A floor-standing control cabinet needs its top closed against dust, drips and dropped tools.

- The cabinet body is 510 mm wide and 387 mm deep outside, and open at the top. Its upper edge is the datum, and the roof rests on it.
- A front plate 2.66 mm thick stands before the body's front. It ends 23.5 mm below the datum, and the roof must hide that gap.
- The door's upper edge lies 83.5 mm below the datum and must swing clear.
- Ventilation slots in the right wall start about 108 mm below the datum and stay open.
- The roof is joined to the body for good, and painted with it.
- It should bear a toolbox without denting.
- Indoor workshop with oil mist.
- 20 a year.

A shallow pan turned upside down closes the top and covers the gap at the front in one piece. It is laser-cut from 1.52 mm DC01 and bent on four sides, which needs no tool of its own. The skirts also stiffen the flat top.

- Outside it measures 524 x 401 mm, so it stands 7 mm beyond the body on every side. Drips fall clear of the walls, and the front skirt passes the front plate with 2.8 mm to spare.
- It is 45 mm high overall. The skirts end 43.5 mm below the body's edge, so they lap 20 mm over the front plate and stay 40 mm above the door.
- Bends have a 1.6 mm inside radius.
- The skirts stop short of each other at the corners, so that they fold freely. The corners are then welded shut. If the skirts ended with their bends, each corner would gape 3.7 mm, too wide to weld cleanly in 1.52 mm sheet. Below its bend, each skirt therefore runs 2.2 mm further at both ends, which leaves a gap of 0.6 mm. The notch above, between the ends of the bends, is still up to 3.7 mm wide but only 3 mm high, and is filled with weld over a copper bar.

The part in CadQuery (millimetres):

```python
"""Cabinet roof. A pan, open below; its top lies on z = 0. Its corners are drawn open and welded shut later"""

import cadquery as cq

SHEET, BEND_R = 1.52, 1.6  # thickness and inside bend radius
CABINET_W = 510
CABINET_D = 387
ROOF_H = 45
ROOF_OVER = 7
CORNER_GAP = 0.4  # between two skirts at a corner, along x and along y

w, d, bend = CABINET_W / 2 + ROOF_OVER, CABINET_D / 2 + ROOF_OVER, BEND_R + SHEET


def folded(plane, half, reach):
    """A bent sheet: the top and two skirts, 2 * half wide outside, extruded by reach to both sides of the plane."""
    return (
        cq.Workplane(plane)
        .moveTo(half, -ROOF_H)
        .lineTo(half, -bend)
        .tangentArcPoint((-bend, bend))
        .lineTo(-half + bend, 0)
        .tangentArcPoint((-bend, -bend))
        .lineTo(-half, -ROOF_H)
        .lineTo(-half + SHEET, -ROOF_H)
        .lineTo(-half + SHEET, -bend)
        .tangentArcPoint((BEND_R, BEND_R))
        .lineTo(half - bend, -SHEET)
        .tangentArcPoint((BEND_R, -BEND_R))
        .lineTo(half - SHEET, -ROOF_H)
        .close()
        .extrude(reach, both=True)
    )


roof = folded("XZ", w, d - bend - 1).union(folded("YZ", d, w - bend - 1))

# Below their bends the skirts run on, nearly to the corners
side_skirts = (
    cq.Workplane("XY", origin=(0, 0, -ROOF_H))
    .pushPoints([(k * (w - SHEET / 2), 0) for k in (-1, 1)])
    .box(SHEET, 2 * (d - SHEET - CORNER_GAP), ROOF_H - bend, centered=(True, True, False))
)
end_skirts = (
    cq.Workplane("XY", origin=(0, 0, -ROOF_H))
    .pushPoints([(0, k * (d - SHEET / 2)) for k in (-1, 1)])
    .box(2 * (w - SHEET - CORNER_GAP), SHEET, ROOF_H - bend, centered=(True, True, False))
)

result = roof.union(side_skirts).union(end_skirts)
```
